- Carries drive and weight from a gear motor's short shaft out to a wheel; one each side.
- Datum: the robot's middle, measured outward along the axle.
- Shaft: 5.4 mm round, with two flats 3.7 mm apart from 11.5 mm to its end at 18.5 mm.
- Wheel: 3 mm thick, inner face at 53 mm, with a central slot 6.55 × 3.9 mm. The slot's long side is square to the shaft's flats.
- On the way it passes through a 15 mm hole, centred 2 mm above the axle, in a fixed plate from 37.5 to 40.5 mm. It must not touch, and it is fitted through this hole.
- Loads: 78 N mm of torque; 10 N across the axle at the wheel, now and then; 1.6 N of pull when the robot is lifted by a wheel.
- It must not rattle on the shaft.
- 500 a year.

The hole's nearest edge is 5.5 mm from the axle, so the bar must stay slim. It is 6.5 mm thick, with 8 mm high ends and a 6 mm shank where the plate is.

It is printed solid in PETG, lying flat, so the beads run from shaft to wheel and bending doesn't pull the layers apart. The socket starts at 12 mm and is 6.5 mm deep, which uses nearly all of the flats. That leaves walls of about 1.3 mm.

Printed sockets vary, so a plain tight fit would either rattle or split these walls. The socket has 0.1 mm of play instead, and a crush rib, 0.9 mm wide and 1 mm long, stands at its closed end. The rib reaches 0.2 mm into the shaft and yields first. Its hold is to be tested, as is the socket under the 10 N side load.

The outer end steps down to a 6.5 × 4 mm tip. The shoulder seats the wheel, and the tip passes 1.5 mm beyond it. Torsion there is about 3 MPa.

CAD program (FreeCAD, mm):

```python
"""Coupler. A flat bar along x, from the socket for the TT shaft to the tip that keys into the wheel.

x = 0 is the socket's mouth, 12 mm out from the robot's middle.
"""

import math

import FreeCAD as App
import Part
from FreeCAD import Vector

WHEEL_X = 53  # inner face
SHAFT_D, SHAFT_FLATS, SHAFT_L = 5.4, 3.7, 37  # TT output shaft
COUPLER_X = 12
COUPLER_T, COUPLER_H, SHANK_H = 6.5, 8, 6
SOCKET_BLOCK_L, WHEEL_BLOCK_L, BLOCK_R, MOUTH_R, COUPLER_EDGE = 13.5, 11.5, 2, 1, 0.4
TIP_H, TIP_L = 4, 4.5
SEAT_PLAY, FLAT_PLAY, SEAT_LEAD = 0.05, 0.1, 0.3  # on the shaft's round, and on the socket's floor; the flats carry the torque
GRIP_RIB_DRAW, GRIP_RIB_W, GRIP_RIB_L, GRIP_RIB_RAMP = 0.2, 0.9, 1, 1  # into the shaft; its crest; its lead-in

length, depth = WHEEL_X - COUPLER_X, SHAFT_L / 2 - COUPLER_X
bottom = -COUPLER_T / 2

# The blocks' rounded corners end where they meet the shank
round_y = COUPLER_H / 2 - BLOCK_R
round_end = math.asin((SHANK_H / 2 - round_y) / BLOCK_R)
round_mid = (round_end + math.pi / 2) / 2
socket_round_x = SOCKET_BLOCK_L - BLOCK_R
wheel_round_x = length - WHEEL_BLOCK_L + BLOCK_R
mouth_y, tip_y = COUPLER_H / 2 - MOUTH_R, TIP_H / 2 - COUPLER_EDGE
mouth_mid = MOUTH_R * math.sqrt(0.5)


def side_edges(side):
    """One long side of the outline, from the mouth to the tip."""
    def point(x, y):
        return Vector(x, side * y, bottom)

    mouth_end = point(MOUTH_R, COUPLER_H / 2)
    socket_top = point(socket_round_x, COUPLER_H / 2)
    shank_start = point(socket_round_x + BLOCK_R * math.cos(round_end), SHANK_H / 2)
    shank_end = point(wheel_round_x - BLOCK_R * math.cos(round_end), SHANK_H / 2)
    wheel_top = point(wheel_round_x, COUPLER_H / 2)
    mouth_middle = point(MOUTH_R - mouth_mid, mouth_y + mouth_mid)
    round_height = round_y + BLOCK_R * math.sin(round_mid)
    socket_middle = point(socket_round_x + BLOCK_R * math.cos(round_mid), round_height)
    wheel_middle = point(wheel_round_x - BLOCK_R * math.cos(round_mid), round_height)
    tip = [
        wheel_top,
        point(length, COUPLER_H / 2),
        point(length, TIP_H / 2),
        point(length + TIP_L - COUPLER_EDGE, TIP_H / 2),
        point(length + TIP_L, tip_y),
    ]
    return [
        Part.Arc(point(0, mouth_y), mouth_middle, mouth_end).toShape(),
        Part.makeLine(mouth_end, socket_top),
        Part.Arc(socket_top, socket_middle, shank_start).toShape(),
        Part.makeLine(shank_start, shank_end),
        Part.Arc(shank_end, wheel_middle, wheel_top).toShape(),
    ] + [Part.makeLine(a, b) for a, b in zip(tip, tip[1:])]


tip_end = Part.makeLine(Vector(length + TIP_L, tip_y, bottom), Vector(length + TIP_L, -tip_y, bottom))
mouth_face = Part.makeLine(Vector(0, -mouth_y, bottom), Vector(0, mouth_y, bottom))
outline = Part.Wire(side_edges(1) + [tip_end] + side_edges(-1)[::-1] + [mouth_face])
coupler = Part.Face(outline).extrude(Vector(0, 0, COUPLER_T))
rims = [e for e in coupler.Edges if abs(abs(e.CenterOfMass.z) - COUPLER_T / 2) < 1e-4]
coupler = coupler.makeChamfer(COUPLER_EDGE, rims)

socket = Part.makeCylinder((SHAFT_D + SEAT_PLAY) / 2, depth, Vector(0, 0, 0), Vector(1, 0, 0))
flats = Part.makeBox(
    depth, COUPLER_H, SHAFT_FLATS + FLAT_PLAY,
    Vector(0, -COUPLER_H / 2, -SHAFT_FLATS / 2 - FLAT_PLAY),
)
coupler = coupler.cut(socket.common(flats))
# Only the socket's own edges at the mouth are centred this near the origin
lead = [e for e in coupler.Edges if e.CenterOfMass.Length < SHAFT_D / 2]
coupler = coupler.makeChamfer(SEAT_LEAD, lead)

root, crest, start = -SHAFT_FLATS / 2 - FLAT_PLAY, GRIP_RIB_DRAW - SHAFT_FLATS / 2, depth - GRIP_RIB_L
rib_y = -GRIP_RIB_W / 2
rib = Part.Face(Part.makePolygon([
    Vector(start - GRIP_RIB_RAMP, rib_y, root),
    Vector(depth, rib_y, root),
    Vector(depth, rib_y, crest),
    Vector(start, rib_y, crest),
    Vector(start - GRIP_RIB_RAMP, rib_y, root),
])).extrude(Vector(0, GRIP_RIB_W, 0))

result = coupler.fuse(rib).removeSplitter()
Part.show(result)
```
